A white sheet steel cover, 1 mm thick and 186 high, wraps three sides of an upright slide, and this panel closes the fourth. It is welded to the cover's front and rear edges, which are 59.5 apart; the rear edge ends 9 below the top. Measured from the front edge and the bottom, an arm 7 mm thick reaches out through the panel from 31.5 to 38.5, and sweeps from 29 to 174 high. The cover with its panel is pushed up over that arm from below. An inductive switch, 8 wide with a range of 2.5, looks out at 34, from 179 up, with its face only 2 mm inside the panel. Its target is a screw that stands on the arm at 35, in the panel's own plane, with a 5.5 mm head that rises to 185. A 7 mm washer at 44.5 lies 0.5 above the panel's top, and the head of its screw, 5.7 across, hangs to 1.15 below the top and reaches 0.35 into the panel's thickness. It carries no load, and 150 a year are wanted.

The panel hides the slide and must keep away from three things: the moving arm with its target screw, the switch and the washer's screw. It is laser cut from the same 1 mm DC01 as the cover, so it welds to it, and the seams are brushed and painted together.

The slot is 10 wide, which gives the arm 1.5 mm on each side. It starts 26 above the bottom, 3 below the arm's lowest point, and is open at the top, because the cover comes up over the arm from below, and because the target's head rises to 1 below the panel's top. That head has 2.25 mm on each side.

Steel 2 mm before a switch with 2.5 of range would hold it on for ever. So the top 12 mm of the slot widen to 25.5, which takes the steel away from the switch and also frees the washer's screw. What remains is two strips joined by a 26 mm band at the bottom, and the welds to the cover keep them straight. Only the top 9 mm of the rear strip stand free, which is too short to matter.

The model, in FreeCAD:

```python
"""Column side. Its zero is the bottom of the rear edge, on the outer face, with z up; the front edge, from which the brief measures, is at y = -59.5."""

import FreeCAD as App
import Part
from FreeCAD import Vector


SHEET = 1
SCREW_Y = 240
COLUMN_X, COLUMN_Y, COLUMN_Z, COLUMN_BOW = (-220, -185), (193, 255), (263, 449), 2.5
Z_RAIL = (289, 449)
Z_FOOT_Z = (COLUMN_Z[0] + 1, Z_RAIL[0])
TONGUE_Y = (227, 234)
Z_SENSOR_AT = (-205.5, 229.5)
COLUMN = Vector(COLUMN_X[0], COLUMN_Y[1], COLUMN_Z[0])  # the piece's own zero in the machine


def rectangle(u, v, radius=0):
    """A rectangle between two pairs of stations, as thick as the sheet. Its corners may be rounded."""
    corner = Vector(COLUMN_X[0], u[0], v[0]) - COLUMN
    plate = Part.makeBox(SHEET, u[1] - u[0], v[1] - v[0], corner)
    if radius:
        plate = plate.makeFillet(radius, [e for e in plate.Edges if e.BoundBox.XLength > SHEET / 2])
    return plate


COLUMN_CORNER = COLUMN_Y[0] + COLUMN_BOW

slot = (TONGUE_Y[0] - 1.5, TONGUE_Y[1] + 1.5)
part = rectangle((COLUMN_CORNER, COLUMN_Y[1]), COLUMN_Z)
part = part.cut(rectangle(slot, (Z_FOOT_Z[1], COLUMN_Z[1] + 5), 2))
part = part.cut(rectangle((Z_SENSOR_AT[1] - 10, SCREW_Y + 5), (COLUMN_Z[1] - 12, COLUMN_Z[1] + 5), 2))  # no steel before the switch, and room for the washer's screw

result = part
Part.show(result)
```
